The customer's U-shaped bracket is driven on one side of a servo and only supported on the other. You are designing the turning face on the supported side.

Distances are from the case's rear face. The bracket's contact plane lies at 4.2 mm, with eight M3 screws on a 21 mm circle. Your part rides on a flanged bronze bush, 10.05 mm outside, whose flange (13.5 mm across) occupies 0 to 1.0 mm and whose body ends at 5.1 mm. A fixed washer, 13.5 mm across, sits at 5.3 mm and must rub on the bush alone; the bracket is open at the centre to clear it.

The bush must stay fast in your part. Radial load is up to 85 N at 60 rpm, with no torque. Indoor air, -20 to 70 °C, 1,500 a year.

The load is light, so the part is a 6061-T6 disc turned on both sides, then drilled and tapped. It is 26 mm across, which leaves 1 mm of metal outside the M3 holes. The rim is 2.5 mm thick: five turns of thread, and 1.7 mm of air to the case.

A plain 2.5 mm disc would give the bush a short seat. I add a 13.5 mm hub on both sides. Toward the case it stands out 0.7 mm and lands on the bush's flange. Outward it stands 0.8 mm proud, inside the bracket's opening. The seat is then 4.0 mm long, lead-in included.

The outer hub ends at 5.0 mm, 0.1 mm short of the bush, so the bronze meets the washer first. The bore is 10.0 mm, a 0.05 mm press on the bush, with 1.75 mm of wall round it. A 0.3 mm lead-in starts the bush straight.

CAD program (CadQuery, mm):

```python
"""Idler disc. z = 0 is the bracket's contact plane, 4.2 mm from the case's rear face; +Z points away from the case."""

import cadquery as cq

LEAD_IN = 0.3
THREAD_MOUTH = 0.1
DISC_D = 26
DISC_T = 2.5
DISC_BREAK = 0.3
DISC_PCD, DISC_HOLES, DISC_THREAD = 21, 8, 3
IDLER_WASHER = (13.5, 2.7, 1)
IDLER_HUB_D, IDLER_HUB_H, IDLER_SPIGOT_H = IDLER_WASHER[0], 0.7, 0.8
IDLER_BUSH_D = 10

disc = (
    cq.Workplane("XY")
    .circle(DISC_D / 2)
    .extrude(-DISC_T)
    .edges("%CIRCLE")
    .chamfer(DISC_BREAK)
    .faces(">Z")
    .workplane()
    .polarArray(DISC_PCD / 2, 0, 360, DISC_HOLES)
    .hole(DISC_THREAD)
    .faces(">Z")
    .edges(cq.selectors.RadiusNthSelector(0))
    .chamfer(THREAD_MOUTH)
)

hub = (
    cq.Workplane("XY", origin=(0, 0, IDLER_SPIGOT_H))
    .circle(IDLER_HUB_D / 2)
    .extrude(-(IDLER_SPIGOT_H + DISC_T + IDLER_HUB_H))
)

result = (
    disc.union(hub)
    .faces("<Z")
    .workplane(origin=(0, 0, 0))
    .hole(IDLER_BUSH_D)
    .faces("<Z")
    .edges(cq.selectors.RadiusNthSelector(0))
    .chamfer(LEAD_IN)
)
```
